At the lower terminal of a 10 A breaker, a conductor is needed that takes the clamped wire's current to a steel arc runner inside, with next to no loss. Taking the screw's axis as height zero and the plane where its 4 mm tip bears as depth zero, the runner offers a flat underside 10.5 mm above the axis, 8 mm wide, that ends 6.2 mm behind that plane, for the joint; the outer wall's inner face lies 5.4 mm below the axis, and the conductor must end behind it, out of a finger's reach. The wire is drawn against the conductor's rear face by a cage when the screw is tightened to 2.5 N m, about 2.5 kN, the case holds the conductor in slots 8.1 mm wide, and 1,000,000 pieces a year are required.

Screw and runner need two flat faces at right angles, so one bend does the job: an L stamped from copper strip, 8 mm wide and 1.2 mm thick, silvered against tarnish under the wire.

The section is 9.6 mm², which puts 10 A at about 1 A/mm². Over some 22 mm of length that is 0.0175 x 0.022 / 9.6 = 0.04 mΩ, or 4 mW.

The upright tongue takes the screw on its front and the wire on its rear. The wire backs the copper exactly where the screw presses, so the strip is squeezed and hardly bent. It runs 5.3 mm past the screw's axis and stops 0.1 mm short of the wall.

The foot turns to the rear under the runner. Between the bend, with its inside radius of 1 mm, and the end of the runner's flat, the two lie together over 4 mm. Across the full width that gives 32 mm² for brazing, more than three times the strip's own section.

The model, in CadQuery:

```python
"""Lower strip, in side view: X to the rear, Y up, Z across from the middle of its width.

The screw's axis lies at Y = -32.3, and its tip bears at X = -27.8.
"""

import cadquery as cq

END = 39
WALL = 1.3
PLAY = 0.1
STRIP_T = 1.2
STRIP_W = 8
STRIP_R = 1
TONGUE = -27.2
TONGUE_END = END - WALL - PLAY  # behind the wall, out of a finger's reach
LOWER_PATH = [(TONGUE, -TONGUE_END), (TONGUE, -22.4), (-20.2, -22.4)]

(x0, y0), (x1, y1), (x2, y2) = LOWER_PATH
half = STRIP_T / 2

result = (
    cq.Workplane("XY")
    .polyline(
        [
            (x0 - half, y0),
            (x0 + half, y0),
            (x1 + half, y1 - half),
            (x2, y2 - half),
            (x2, y2 + half),
            (x1 - half, y1 + half),
        ]
    )
    .close()
    .extrude(STRIP_W / 2, both=True)
    # inside of the bend
    .edges(cq.selectors.NearestToPointSelector((x1 + half, y1 - half, 0)))
    .fillet(STRIP_R)
    # outside of the bend
    .edges(cq.selectors.NearestToPointSelector((x1 - half, y1 + half, 0)))
    .fillet(STRIP_R + STRIP_T)
)
```
